Design the arm by which a servo's link moves a drone's aileron through ±20°. The aileron turns on a 4 mm carbon rod, and the servo's own arm measures 20 mm; surface and servo should turn by the same angle. The link is a flat bar that runs forward beside the arm and ends in a 2.47 mm pin. At the hinge the printed nylon aileron is 18 mm thick, 9 mm above and below the rod's centre. At 20 mm behind the rod it reaches from 4 mm above to 9 mm below that centre, and it can be slotted from below to take the arm. The wing's lower skin ends 6 mm ahead of the rod's centre, and lies there from 8 to 9 mm below it. The servo can stall at 1.5 N m. Slack in the linkage would let the aileron flutter. There are two on an aircraft, which makes 100 a year.

Equal angles call for an arm as long as the servo's: the pin's eye is 20 mm below the rod, and with a link as long as the distance between the axes this makes a parallelogram.

The horn is a flat plate, laser-cut from 2.28 mm 6061-T6. The pin's hole is drilled and reamed to 2.5 mm afterwards, which leaves the pin 0.03 mm of play; a laser edge is too rough for so close a joint.

A blade reaches 20 mm aft and is bonded into the aileron's slot; it stays inside the surface. The 4.1 mm hole round the rod lines the horn up with the hinge. Where the arm leaves the surface, its front edge is drawn in to 1.5 mm ahead of the rod's centre, so that at 20° forward it clears the wing's skin by 0.7 mm.

A stalled servo pulls with 1.5 / 0.02 = 75 N. Just under the blade the arm is about 7.8 mm wide and the lever 12 mm: 900 N mm over 2.28 × 7.8² / 6 mm³ is 39 MPa, far below the alloy's yield. The eye is 6 mm across, which leaves 1.75 mm round the pin.

The part in CadQuery (millimetres):

```python
"""Aileron horn, laid flat: the rod's centre is the origin, x runs aft and y up."""

import cadquery as cq

FIT = 0.1  # play of the rod's hole, on its diameter
ROD = 4
HORN = 20
HORN_T = 2.28
PIN = 2.5  # the reamed hole; the pin itself is 2.47
HORN_BLADE, HORN_HUB = 20, 4.5
blade_outline = [(0, HORN_HUB), (0, -8), (HORN_BLADE, -8), (HORN_BLADE, 1)]
hub = HORN_HUB

blade = cq.Workplane("XY").polyline(blade_outline).close().extrude(HORN_T)
arm = (
    cq.Workplane("XY")
    .polyline([(-3, 0), (-1.5, -8), (-3, -HORN), (3, -HORN), (hub + 4, 0)])
    .close()
    .extrude(HORN_T)
)
arm_end = cq.Workplane("XY").moveTo(0, -HORN).circle(3).extrude(HORN_T)
pin_hole = cq.Workplane("XY").moveTo(0, -HORN).circle(PIN / 2).extrude(HORN_T)
rod_hole = cq.Workplane("XY").circle((ROD + FIT) / 2).extrude(HORN_T)

plate = (
    cq.Workplane("XY")
    .circle(hub)
    .extrude(HORN_T)
    .union(blade)
    .union(arm)
    .union(arm_end)
    .cut(pin_hole)
    .cut(rod_hole)
)

result = plate
```
